The barrel of a water cannon takes 5 L/s from a tilting elbow to the nozzle, tested at 1.6 MPa with 175 N of recoil. Distances run along the jet from the tilt axis. The elbow's face at 38 mm has a 28 mm bore 9.6 mm deep with a 2 mm O-ring at its floor, a 24 mm waterway, M4 threads at ±14.5 mm across and ±16 mm up, and a 3 mm dowel 17.5 mm up that stands out 4 mm.

A ring of vanes, 26 mm across and 29.6 mm long, must be shut in by the nozzle, whose 27.9 mm nose starts at 127 mm and seals in the barrel with a 1.5 mm O-ring at 131 mm, and whose M30 x 1.5 thread runs from 139 to 156 mm. A sensor head is clamped on its end at 162 mm, kept square by a 3 mm dowel 16 mm up. The barrel draws out through a 43 mm slot; 1,500 a year.

Sensor and jet have to point the same way, so the barrel is an aligning piece as well as a pipe. It is turned from 6061 tube, nozzle end first. The flange's dowel hole and the notch for the sensor's dowel are then milled in line.

The root flange is 8 mm thick and cut to 42 x 40 mm, with the 40 mm across the slot, so it draws out with 1.5 mm a side. The M4 heads just fit beside the 34 mm tube, with 1 mm to spare. An 8 mm pilot enters the elbow and leaves 1.6 mm for the O-ring.

Inside, the 24 mm waterway steps to 26 mm at 97 mm. The vanes rest on that step and the nozzle's nose closes them in. The nose sits in a 28 mm bore, where the wall is 3 mm and the test pressure pulls with 1.6 × 14 / 3 = 7.5 MPa. A relief ends the M30 thread. The notch in the end is 3.03 mm wide, a close fit on the dowel.

The part in build123d (millimetres):

```python
"""Barrel."""

from functools import cache
from build123d import *

PLAY = 0.05  # off the diameter of every pilot
FINE = 1.5
RELIEF_W = 3
CLEAR = {2: 2.3, 2.5: 2.9, 3: 3.4, 4: 4.5, 5: 5.5}
DOWEL_D = 3
DOWEL_L = 10
DOWEL_IN = 6
DOWEL_SLIP = 3.03
DOWEL_ROOM = DOWEL_L - DOWEL_IN + 0.5  # the depth for its free end
FOOT_D = 88
BLOCK_HALF = 21
BLOCK_END = 38
ROOT_D = 28
ROOT_L = 8
ROOT_SCREW = 4
ROOT_DOWEL = 17.5
ROOT_SCREWS = [(x, y) for x in (-14.5, 14.5) for y in (-16, 16)]
BARREL_D, BARREL_BORE, BARREL_ROOT, BARREL_END = 34, 24, BLOCK_END - ROOT_L, 162
ROOT_FLANGE_D, ROOT_FLANGE_W, ROOT_FLANGE_T = 56, 40, 8  # square, and narrow enough to pass the slot
VANE_BORE = 26
VANE_AT = 97
VANE_L = 29.6
NOZZLE_NOSE = 28
NOZZLE_THREAD = 30
NOZZLE_THREAD_AT = 139
NOZZLE_AT = VANE_AT + VANE_L + 0.4
HEAD_DOWEL = 16  # over the jet: it stands in a notch of the barrel, and keeps the sensor head square
UP, DOWN = (Align.CENTER, Align.CENTER, Align.MIN), (Align.CENTER, Align.CENTER, Align.MAX)
ROOT_FACE = BLOCK_END + ROOT_FLANGE_T
BARREL_OUT = [(ROOT_D - PLAY - 0.6, BARREL_ROOT), (ROOT_D - PLAY, BARREL_ROOT + 0.5), (ROOT_D - PLAY, BLOCK_END), (ROOT_FLANGE_D, BLOCK_END), (ROOT_FLANGE_D, ROOT_FACE),
              (BARREL_D, ROOT_FACE), (BARREL_D, BARREL_END - 0.3), (BARREL_D - 0.6, BARREL_END)]
BARREL_IN = [(BARREL_BORE, BARREL_ROOT), (BARREL_BORE, VANE_AT), (VANE_BORE, VANE_AT), (VANE_BORE, NOZZLE_AT), (NOZZLE_NOSE, NOZZLE_AT), (NOZZLE_NOSE, NOZZLE_THREAD_AT - RELIEF_W - 1.5),
             (NOZZLE_THREAD - FINE, NOZZLE_THREAD_AT - RELIEF_W), (NOZZLE_THREAD, NOZZLE_THREAD_AT - RELIEF_W), (NOZZLE_THREAD, BARREL_END)]
BARREL_RELIEF = (NOZZLE_THREAD + 0.3, NOZZLE_THREAD_AT - RELIEF_W, NOZZLE_THREAD_AT)
FLIPPED = Rot(180, 0, 0)


def polygon(points, plane=Plane.XY, inset=0, radius=0):
    with BuildSketch(plane) as sketch:
        Polygon(*points, align=None)
        if inset:
            offset(amount=-inset, kind=Kind.INTERSECTION)
        if radius:
            fillet(sketch.vertices(), radius)
    return sketch.sketch


def turned(outside, inside=None):
    """The section of a round piece, to be revolved about z."""
    inside = inside or [(0, outside[0][1]), (0, outside[-1][1])]
    return polygon([(d / 2, z) for d, z in outside + inside[::-1]], Plane.XZ)


def groove(d, start, end, depth=8):
    """A turned groove down to diameter d; a negative depth lies in a bore."""
    outer, inner = max(d, d + depth), min(d, d + depth)
    revolve(turned([(outer, start), (outer, end)], [(inner, start), (inner, end)]), Axis.Z, mode=Mode.SUBTRACT)


def hole(d, depth):
    Cylinder(d / 2, depth, align=DOWN, mode=Mode.SUBTRACT)


def dowel_hole(d, depth):
    """A blind reamed hole with its drilled run-out."""
    hole(d, depth)
    hole(DOWEL_D - 0.2, depth + 0.6)


def flats(across, start, end, turn=0):
    """Two flats that trim the flange, facing y unless turned."""
    with Locations(Rot(0, 0, turn)), Locations(*[(0, way * (across / 2 + 10), start) for way in (-1, 1)]):
        Box(FOOT_D, 20, end - start, align=UP, mode=Mode.SUBTRACT)


@cache
def make_barrel():
    """A dowel clocks its flange on the elbow, and the notch in its end clocks the sensor head."""
    with BuildPart() as part:
        revolve(turned(BARREL_OUT, BARREL_IN), Axis.Z)
        groove(*BARREL_RELIEF, depth=-8)
        flats(2 * BLOCK_HALF, BLOCK_END, ROOT_FACE)
        flats(ROOT_FLANGE_W, BLOCK_END, ROOT_FACE, turn=90)
        with Locations((0, 0, ROOT_FACE)), Locations(*ROOT_SCREWS):
            hole(CLEAR[ROOT_SCREW], ROOT_FLANGE_T)
        with Locations(Pos(0, ROOT_DOWEL, BLOCK_END) * FLIPPED):
            dowel_hole(DOWEL_SLIP, DOWEL_ROOM)
        with Locations((0, HEAD_DOWEL, BARREL_END)):
            Box(DOWEL_SLIP, 2 * DOWEL_D, DOWEL_ROOM, align=DOWN, mode=Mode.SUBTRACT)
    return part.part


result = make_barrel()
```
